A stepper motor turns a valve's stem through this piece, which must let the valve be pulled off forwards and put back in the same angular position while the motor stays. Take the stem's rear end as datum: its last 7 mm are a 4.98 mm shaft with one flat, 1 mm from the axis; the motor's shaft, 5 mm with a flat 0.5 mm deep on the same side, begins 4.5 mm behind it. The valve ends 8.4 mm in front of the datum, and the motor's plate is 23.5 mm behind. The stall torque is 0.26 N m, the place is dry, and the yearly need is 150.

One end has to grip and the other to slide. I turn a brass C360 cylinder, 14 mm across and 18 long, that stays on the motor.

The hub is bored to 5.02 mm, 7 mm deep, and an M3 set screw bears on the shaft's flat, which fixes the angle. The other end has a slot 7 mm deep that reaches 2.55 mm to one side of the axis and 1.05 to the other. It takes the stem's blade with about 0.05 mm a side. Because the slot is off centre, the blade enters one way round only, so the valve cannot go back half a turn out.

A conical mouth, 6.5 mm wide, guides the blade in, as nobody can see it during fitting. The coupling begins 6.7 mm in front of the stem's end and clears the valve by 1.7 mm.

The part in build123d (millimetres):

```python
"""Valve coupling. Stays on the motor's shaft; its slot takes the stem's blade.

z = 0 is its front face, 6.7 mm in front of the stem's rear end; z runs back toward the motor, and both shafts' flats face +x.
"""

from collections import namedtuple
from math import hypot
from build123d import *

DOWN = (0, 0, -1)
RIGHT = (1, 0, 0)
HANGING = (Align.CENTER, Align.CENTER, Align.MAX)
Thread = namedtuple("Thread", "d pitch core clear")
M3 = Thread(3, 0.5, 2.5, 3.4)
LEAD_IN, EDGE = 0.4, 0.3
Bearing = namedtuple("Bearing", "bore ring d w")
B625 = Bearing(5, 8.5, 16, 5)
NEMA_SHAFT = 5
BLADE_L, BLADE_FLAT, BLADE_PLAY = 7, 1, 0.05  # the stem's end slides out of its coupling, and in again one way only
COUPLING_D = 14
COUPLING_L = 18
COUPLING_HUB = 7
COUPLING_MOUTH = 6.5
COUPLING_SET, COUPLING_SLOT = COUPLING_L - COUPLING_HUB / 2, (-B625.bore / 2 - BLADE_PLAY, BLADE_FLAT + BLADE_PLAY)
COUPLING = [(COUPLING_D, 0, EDGE), (COUPLING_D, COUPLING_L, EDGE)]


def facing(way, points):
    """A place at each point, with its z axis along way."""
    return [Plane(origin=p, z_dir=way).location for p in points]


def span(values):
    return values[1] - values[0]


def middle(values):
    return (values[0] + values[1]) / 2


def bore(d, depth):
    Cylinder(d / 2, depth, align=HANGING, mode=Mode.SUBTRACT)


def sink(d, mouth):
    Cone(d / 2, mouth / 2, (mouth - d) / 2, align=HANGING, mode=Mode.SUBTRACT)


def seat(d, depth):
    """A fitting bore with its lead-in."""
    bore(d, depth)
    sink(d, d + 2 * LEAD_IN)


def dowel_hole(d, depth):
    """A blind reamed hole, with the drill running on under it."""
    seat(d, depth)
    bore(d - 0.2, depth + 1)


def plate(plane, us, vs, radius=0):
    """A rectangle from us[0] to us[1] and vs[0] to vs[1]."""
    with BuildSketch(plane) as sketch:
        with Locations((middle(us), middle(vs))):
            RectangleRounded(span(us), span(vs), radius) if radius else Rectangle(span(us), span(vs))
    return sketch.sketch


def broken(profile, end_d):
    """A turned profile with its chamfers drawn out; its end faces run toward the diameter end_d."""
    points = [(end_d, profile[0][1]), *profile, (end_d, profile[-1][1])]
    result = []
    for before, (d, z, *size), after in zip(points, points[1:], points[2:]):
        for other in (before, after) if size else ():
            length = hypot((other[0] - d) / 2, other[1] - z)
            result.append((d + (other[0] - d) * size[0] / length, z + (other[1] - z) * size[0] / length))
        result += [] if size else [(d, z)]
    return result


def half_section(profile, inside=False):
    """What lies between a turned profile and the z axis."""
    points = [(d / 2, z) for d, z in broken(profile, 1000 if inside else 0)]
    with BuildSketch(Plane.XZ) as sketch:
        Polygon((0, points[0][1]), *points, (0, points[-1][1]), align=None)
    return sketch.sketch


with BuildPart() as part:
    revolve(half_section(COUPLING))
    with Locations((0, 0, COUPLING_L)):
        dowel_hole(NEMA_SHAFT + 0.02, COUPLING_HUB)
    with Locations(*facing(DOWN, [(0, 0, 0)])):
        sink(0, COUPLING_MOUTH)
    extrude(plate(Plane.XY, COUPLING_SLOT, (-COUPLING_D, COUPLING_D)), BLADE_L, mode=Mode.SUBTRACT)
    with Locations(*facing(RIGHT, [(COUPLING_D / 2, 0, COUPLING_SET)])):
        bore(M3.d, COUPLING_D / 2)

result = part.part
```
